This cover keeps rain off the flight computer of a cargo drone and continues the lines of its nose. Take the datum on the avionics deck's top, under the scanning radar's axis, with y rearward. The radar's 137 mm foot is screwed through the cover to a tower 134.5 mm high, by four M4 screws on a 128 mm circle, at 45 degrees to x and y, with its cable in the middle. Two antennas with M10 studs go through to posts 79.5 mm high at x = ±196, y = 10. The nose's rim lies at y = -69, with corners at x, z = 123, 137; 168, 82; 218, 82 and 258, 35 on each side; below the last it draws in toward 236, -105. Batteries are lifted straight up past y = 119. Sun, rain and rotor wash act on it; 1,000 a year.

One large, thin, open shell at 1,000 a year suits vacuum forming, which needs only a plug. ASA stands the sun unpainted. The wall is drawn at 2.5 mm, and the outward edges have 5 mm radii, so the sheet isn't pinched there. The two valleys where the raised middle meets the shoulders are drawn sharp, and a sheet bridges a sharp valley: the plug must have a 5 mm radius in them before it is made.

The front follows the nose's outline with a 0.5 mm seam, down to the nose's widest corner. Below that the nose draws in, and the cover can't if it is to lift off its plug: at the rim it stands 7 mm proud, which alone would leave a slot up to 4 mm wide and 19 mm high open to the front on each side. A strip of closed-cell EPDM foam, 8 mm thick, 15 mm long and 20 mm high from the rim, is bonded inside each front corner and closes it: about 4 mm of its thickness fill the slot, and the rest lies behind the nose's edge. It stands 1.5 mm out of the cover's front, so the nose squeezes it by 1 mm across the seam. The sides lean 3.6 degrees near the rim and the back leans 7 degrees, so the shell lifts off its plug. The back ends 93 mm behind the radar's axis at the rim, which leaves 26 mm for the batteries. Its flat top still reaches about 72 mm back, 3 mm past the radar's foot.

It needs no fasteners of its own: radar and antennas clamp it to tower and posts. It is drilled in a jig with four 4.5 mm holes, two of 11 mm and one of 16 mm for the radar's cable.

The part in FreeCAD (millimetres):

```python
"""Hood. Drawn in the aircraft's place: the brief's datum lies at (0, -215, 892), with y rearward and z up.
The foam strips in its front corners are bonded in after trimming, and aren't part of this shell."""

import math
import FreeCAD as App
import Part
from FreeCAD import Vector

NOSE_EDGE_Y = -290
NOSE_RIM_Y = -284
SHELL_WALL = 2.5
SHELL_EDGE = 5
SHOULDER = (218, NOSE_EDGE_Y, 974)
TEMPLE = (258, NOSE_EDGE_Y, 927)
CROWN_TOP = (123, NOSE_EDGE_Y, 1029)
CROWN_FOOT = (168, NOSE_EDGE_Y, 974)
HOOD_RIM_Z, HOOD_BACK_Y, HOOD_TOP_BACK_Y, HOOD_CORNER, SEAM = 895, -122, -139, 30, 0.5
SCANNER_Y = -215
SCANNER_SCREW_R = 64
ANTENNA_X = 196
ANTENNA_Y = -205
CABLE_HOLE = 8
Z = Vector(0, 0, 1)
CLEARANCE = {3: 3.4, 4: 4.5, 5: 5.5, 6: 6.6, 8: 9, 10: 11, 12: 13}


def polar(radius, degrees):
    return radius * math.cos(math.radians(degrees)), radius * math.sin(math.radians(degrees))


def block(xs, ys, zs):
    return Part.makeBox(xs[1] - xs[0], ys[1] - ys[0], zs[1] - zs[0], Vector(xs[0], ys[0], zs[0]))


def rod(at, along, d, length):
    return Part.makeCylinder(d / 2, length, Vector(*at), along)


def across(point):
    return (-point[0], *point[1:])


def facets(inside, *triples):
    """Planes through three corners each, on the right and on the left, looking away from the point inside."""
    planes = []
    for triple in triples:
        for corners in (triple, map(across, triple)):
            a, b, c = [Vector(*p) for p in corners]
            normal = (b - a).cross(c - a).normalize()
            normal = normal * math.copysign(1, normal.dot(a - Vector(*inside)))
            if not any((normal - n).Length < 1e-6 for _, n in planes):
                planes.append((a, normal))
    return planes


def faceted(planes, inset, ys, zs):
    """What lies so far inside the facets, with rounded edges."""
    lump = block((-400, 400), (ys[0] - 2 * SHELL_EDGE, ys[1] + 2 * SHELL_EDGE), (zs[0] - 2 * SHELL_EDGE, zs[1]))
    for point, normal in planes:
        lump = lump.cut(Part.makeCylinder(2000, 2000, point - normal * SHELL_EDGE, normal))
    rounded = lump.Solids[0].makeOffsetShape(SHELL_EDGE - inset, 0.0001, inter=True, join=0)
    return Part.makeSolid(rounded).common(block((-400, 400), ys, zs))


def behind(point, y):
    return (point[0], y, point[2])


HOOD_MIDDLE = (0, SCANNER_Y, 930)
HOOD_RIM = (TEMPLE[0] + 2, NOSE_RIM_Y, HOOD_RIM_Z)
HOOD_BACK = facets(HOOD_MIDDLE, (behind(HOOD_RIM, HOOD_BACK_Y), across(behind(HOOD_RIM, HOOD_BACK_Y)), behind(CROWN_TOP, HOOD_TOP_BACK_Y)))
HOOD_FACETS = HOOD_BACK + facets(
    HOOD_MIDDLE, (SHOULDER, across(SHOULDER), behind(SHOULDER, 0)), (SHOULDER, TEMPLE, behind(TEMPLE, 0)), (TEMPLE, HOOD_RIM, behind(HOOD_RIM, 0)),
    (behind(HOOD_RIM, HOOD_BACK_Y - HOOD_CORNER), (HOOD_RIM[0] - HOOD_CORNER, HOOD_BACK_Y, HOOD_RIM_Z), behind(SHOULDER, HOOD_BACK_Y - HOOD_CORNER)))  # rear corners
HOOD_CROWN_FACETS = HOOD_BACK + facets(HOOD_MIDDLE, (CROWN_TOP, across(CROWN_TOP), behind(CROWN_TOP, 0)), (CROWN_TOP, CROWN_FOOT, behind(CROWN_FOOT, 0)))
SCANNER_SCREWS = [(x, SCANNER_Y + y) for x, y in (polar(SCANNER_SCREW_R, 45 + 90 * k) for k in range(4))]
ANTENNA_STUD = 10


def hood_body(inset, front, low):
    body = faceted(HOOD_FACETS, inset, (front, 0), (low, 1050))
    crown = faceted(HOOD_CROWN_FACETS, inset, (front, 0), (955, 1050))
    return body.fuse(crown).removeSplitter()


hood = hood_body(0, NOSE_RIM_Y + SEAM, HOOD_RIM_Z)
hood = hood.cut(hood_body(SHELL_WALL, NOSE_RIM_Y - 1, HOOD_RIM_Z - 1))
holes = [rod((x, y, CROWN_TOP[2]), -Z, CLEARANCE[4], 5) for x, y in SCANNER_SCREWS]
holes.append(rod((0, SCANNER_Y, CROWN_TOP[2]), -Z, 2 * CABLE_HOLE, 5))
for x in (ANTENNA_X, -ANTENNA_X):
    holes.append(rod((x, ANTENNA_Y, SHOULDER[2]), -Z, CLEARANCE[ANTENNA_STUD], 5))

result = hood.cut(holes).removeSplitter()
Part.show(result)
```
